- Body of a small indoor quadcopter: holds motors and legs, carries and connects the electronics. 5,000 a year.
- Datum: centre of underside; +y rear; mm.
- Motors at (±42, ±42), in bought grommets for a 9 hole in a 1.6 panel; dome 12.2.
- Legs: 1.6 plates along the diagonals. Prongs clasp faces 7.7 either side of each motor axis, reach 10 and spread 0.7 to enter; they are then soldered to lands on both faces of the arm.
- Four six-pin strips along y: centres (±21.1, ±13.55), pitch 2.54, posts 0.64 square.
- USB-C socket, mouth at y −22.5. Slots 0.6 wide at x ±4.32: 1.7 long at y −15.72, 1.2 at −19.9. Peg holes 0.65 at (±2.89, −16.25).
- Battery socket posts, 0.64 square: x 11.35 and 13.85, y −12.5.
- Strap, 8 x 1, passes at x ±20.1.
- Radio's antenna, x ±9, y 22.5 to 28, wants little board under it.
- Fall: 80 N down at centre, 20 N up at each motor.

The part must be both structure and wiring, so it is one four-layer FR4 circuit board, etched and routed. At 1.6 mm it suits the grommets.

The outline is an X. Its 45 mm body ends at y = 22.5, so little board lies under the antenna. The flanks taper on 72 mm arcs to 5.8 mm necks. Each motor ring is 12.8 mm outside, just over the grommet's dome, and is split by a 4 mm gap on one side.

The leg slots are 1.9 mm wide, for thick laminate in a tight slot. The inner one runs 6 mm inboard, so its prong can spread; the outer one is open at the arm's tip. Small 0.8 mm holes square the routed corners.

The arm is weakest beside the inner slot: 20 N x 13.2 mm / (4.8 x 1.6² / 6) = 129 MPa, against over 340 MPa along the weave. FR4 takes less at 45 degrees, so this needs a drop test.

Header and battery posts measure 0.91 mm across corners, so their holes are 1.0 mm. The strap slots are 10 x 2.2 mm.

The model, in CadQuery:

```python
"""Frame board."""

import math
import cadquery as cq

BOARD_T = 1.6
SLOT_W = BOARD_T + 0.3  # takes the thickest laminate in the narrowest routed slot
ROUTER_R = 0.5
RELIEF_D = 0.8  # plated half holes square the corners of each leg joint, and tie its lands on both faces together
RELIEF_IN = ROUTER_R * (1 - math.sqrt(0.5))  # they are centred on the routed corner
MOTOR_XY = 42
ARM_L = MOTOR_XY * math.sqrt(2)
BODY_HALF, WAIST_HALF = 22.5, 6
FLANK_R = 72
NECK_HALF, NECK_FROM_MOTOR = 2.9, 7
RING_D, RING_BORE, RING_GAP, RING_BLEND = 12.8, 9, 4, 1
TAB_REACH, TAB_CHAMFER = 9.3, 0.9
SEAT_REACH = 7.7  # the leg's slot and notch begin this far from the motor's axis
LEG_SLOT_L = 6
SEAT_RELIEFS = [(ARM_L + end * (SEAT_REACH + RELIEF_IN), side * (SLOT_W / 2 - RELIEF_IN)) for end in (-1, 1) for side in (-1, 1)]
STRAP_X, STRAP_W, STRAP_L = 20.1, 2.2, 10
PITCH, WAYS = 2.54, 6
HEADER_X, HEADER_Y = 21.1, 13.55
HEADER_HOLE = 1.0
ROTORS = {
    "front left": ((-1, -1), 225, -32),
    "front right": ((1, -1), 315, 23),
    "rear right": ((1, 1), 45, -37),
    "rear left": ((-1, 1), 135, 49),
}
USB_L = 7.3
USB_AT = (0, -BODY_HALF + USB_L / 2)
USB_LEG_X = 4.32
USB_LEG_W = 0.6
USB_LEGS = [(3.13, 1.7), (-1.05, 1.2)]  # y and length of each slot
USB_PEG_X, USB_PEG_Y, USB_PEG_HOLE = 2.89, 2.6, 0.65
INLET_AT = (12.6, -18.2)
INLET_PITCH = 2.5
INLET_PIN_Y = 5.7
INLET_PIN_HOLE = 1
HEADER_ROWS = [(sx * HEADER_X, sy * HEADER_Y) for (sx, sy), _, _ in ROTORS.values()]
HEADER_PINS = [(x, y + (k - (WAYS - 1) / 2) * PITCH) for x, y in HEADER_ROWS for k in range(WAYS)]


def pair(x, y, half_pitch):
    """Two points side by side about (x, y)."""
    return [(x - half_pitch, y), (x + half_pitch, y)]


def arm_outline():
    """A quarter of the frame along +x: body, flanks, split motor ring, and the seats of the leg."""
    diagonal = math.sqrt(0.5)
    waist = (BODY_HALF * diagonal, BODY_HALF * diagonal)
    shoulder = ((BODY_HALF + WAIST_HALF) * diagonal, (BODY_HALF - WAIST_HALF) * diagonal)
    neck = (ARM_L - NECK_FROM_MOTOR, NECK_HALF)
    tip = ARM_L + TAB_REACH

    # the flank is hollow, so its middle lies inside the chord
    chord = math.dist(shoulder, neck)
    sagitta = FLANK_R - math.sqrt(FLANK_R**2 - (chord / 2) ** 2)
    flank = (
        (shoulder[0] + neck[0]) / 2 + sagitta * (neck[1] - shoulder[1]) / chord,
        (shoulder[1] + neck[1]) / 2 - sagitta * (neck[0] - shoulder[0]) / chord,
    )

    ring = cq.Workplane("XY").moveTo(ARM_L, 0).circle(RING_D / 2).extrude(BOARD_T)
    seats = (
        cq.Workplane("XY", origin=(ARM_L, 0, 0))
        .rarray(2 * SEAT_REACH + LEG_SLOT_L, 1, 2, 1)
        .rect(LEG_SLOT_L, SLOT_W)
        .extrude(BOARD_T)
        .edges("|Z")
        .fillet(ROUTER_R)
    )
    return (
        cq.Workplane("XY")
        .moveTo(0, 0)
        .lineTo(*waist)
        .lineTo(*shoulder)
        .threePointArc(flank, neck)
        .lineTo(tip - TAB_CHAMFER, NECK_HALF)
        .lineTo(tip, NECK_HALF - TAB_CHAMFER)
        .lineTo(tip, 0)
        .mirrorX()
        .extrude(BOARD_T)
        .union(ring)
        .edges("|Z")
        .edges(cq.selectors.BoxSelector((ARM_L - RING_D / 2, -RING_D / 2, 0), (ARM_L + RING_D / 2, RING_D / 2, BOARD_T)))
        .fillet(RING_BLEND)
        .moveTo(ARM_L, 0)
        .circle(RING_BORE / 2)
        .cutThruAll()
        .moveTo(ARM_L, RING_D / 2)
        .rect(RING_GAP, RING_D)
        .cutThruAll()
        .cut(seats)
        .pushPoints(SEAT_RELIEFS)
        .circle(RELIEF_D / 2)
        .cutThruAll()
    )


def frame_outline():
    """The routed contour."""
    straps = (
        cq.Workplane("XY")
        .rarray(2 * STRAP_X, 1, 2, 1)
        .rect(STRAP_W, STRAP_L)
        .extrude(BOARD_T)
        .edges("|Z")
        .fillet(ROUTER_R)
    )
    return (
        arm_outline()
        .rotate((0, 0, 0), (0, 0, 1), 45)
        .mirror("YZ", union=True)
        .mirror("XZ", union=True)
        .cut(straps)
    )


frame = (
    frame_outline()
    .faces(">Z")
    .workplane(origin=(0, 0, 0))
    .pushPoints(HEADER_PINS)
    .hole(HEADER_HOLE)
    .pushPoints(pair(INLET_AT[0], INLET_AT[1] + INLET_PIN_Y, INLET_PITCH / 2))
    .hole(INLET_PIN_HOLE)
    .pushPoints(pair(USB_AT[0], USB_AT[1] + USB_PEG_Y, USB_PEG_X))
    .hole(USB_PEG_HOLE)
)
for y, length in USB_LEGS:
    frame = frame.pushPoints(pair(USB_AT[0], USB_AT[1] + y, USB_LEG_X)).slot2D(length, USB_LEG_W, 90).cutThruAll()

result = frame
```
